This piece holds the backrest of a powered chair to the welded steel seat frame and lets a dealer set the seat's depth without tools.

Datum: the underside of the backrest's post where it lies on this piece; distances run rearward from the wheel axle.
- The post is a flat steel strip, 100 mm wide and 6 mm thick, with two M6 threads at 106 and 152 mm in the middle setting. Screws with 24 mm knurled heads come from below.
- Three settings, 12 mm apart.
- Two 30 mm square steel tubes come in from the sides, centred at 71 mm. Their ends are 110 mm apart, and their tops stand 6.5 mm above the datum.
- Load: 450 N rearward, 232 mm above the datum.
- Hands reach under the rear end.
- 1,500 a year.

The backrest puts 450 × 0.232 = 104 N m into a short arm that sticks out behind the two tubes. A flat plate would bend, so I fold a channel from 4 mm S355, open at the bottom: 110 mm wide, 27 mm deep and 133 mm long. Its section modulus is about 1,540 mm³, which gives 68 MPa.

The shape suits the neighbours. The post lies flat on the web, and the side walls give the square tubes an upright face to be welded to. The knurled heads fit between the walls with room for fingers.

Two groups of three 6.6 mm holes, 12 mm apart, make the three settings. Laser cutting and two folds need no tool of their own. The rear lower corners are rounded to 16 mm, since hands pass there, and the piece is tumbled before it is welded in.

The part in FreeCAD (millimetres):

```python
"""Back channel."""

import math

import FreeCAD as App
import Part
from FreeCAD import Vector

CLEAR = {3: 3.4, 4: 4.5, 5: 5.5, 6: 6.6, 8: 9}  # clearance holes for metric screws, by thread size
CHANNEL_T = 4
CHANNEL_HALF = 55
CHANNEL_X0 = -178
CHANNEL_X1 = -45
CHANNEL_H = 27
THUMB_X, DEPTH_STEP = (-152, -106), 12  # three settings of seat depth


def point(y, z):
    return Vector(CHANNEL_X0, y, z)


def line(a, b):
    return Part.makeLine(point(*a), point(*b))


def bend(a, b, side, radius):
    """A quarter arc from a to b, about the bend's centre on that side (-1 or 1) of the channel."""
    d = radius * math.sqrt(0.5)
    return Part.Arc(point(*a), point(side * (half + d), -2 * t + d), point(*b)).toShape()


t, half, long = CHANNEL_T, CHANNEL_HALF - 2 * CHANNEL_T, CHANNEL_X1 - CHANNEL_X0
outer, inner = CHANNEL_HALF, CHANNEL_HALF - t

# cross-section: web on top, a flange down each side
section = Part.Wire([
    line((-outer, -CHANNEL_H), (-outer, -2 * t)),
    bend((-outer, -2 * t), (-half, 0), -1, 2 * t),
    line((-half, 0), (half, 0)),
    bend((half, 0), (outer, -2 * t), 1, 2 * t),
    line((outer, -2 * t), (outer, -CHANNEL_H)),
    line((outer, -CHANNEL_H), (inner, -CHANNEL_H)),
    line((inner, -CHANNEL_H), (inner, -2 * t)),
    bend((inner, -2 * t), (half, -t), 1, t),
    line((half, -t), (-half, -t)),
    bend((-half, -t), (-inner, -2 * t), -1, t),
    line((-inner, -2 * t), (-inner, -CHANNEL_H)),
    line((-inner, -CHANNEL_H), (-outer, -CHANNEL_H)),
])
channel = Part.Face(section).extrude(Vector(long, 0, 0))

# lower corners of the flanges
for x, radius in ((CHANNEL_X0, 16), (CHANNEL_X1, 3)):
    corners = [e for e in channel.Edges
               if abs(e.CenterOfMass.x - x) < 1e-3 and abs(e.CenterOfMass.z + CHANNEL_H) < 1e-3]
    channel = channel.makeFillet(radius, corners)

holes = [Part.makeCylinder(CLEAR[6] / 2, t + 2, Vector(x + k * DEPTH_STEP, 0, -t - 1))
         for x in THUMB_X for k in (-1, 0, 1)]
channel = channel.cut(holes)

result = channel
Part.show(result)
```
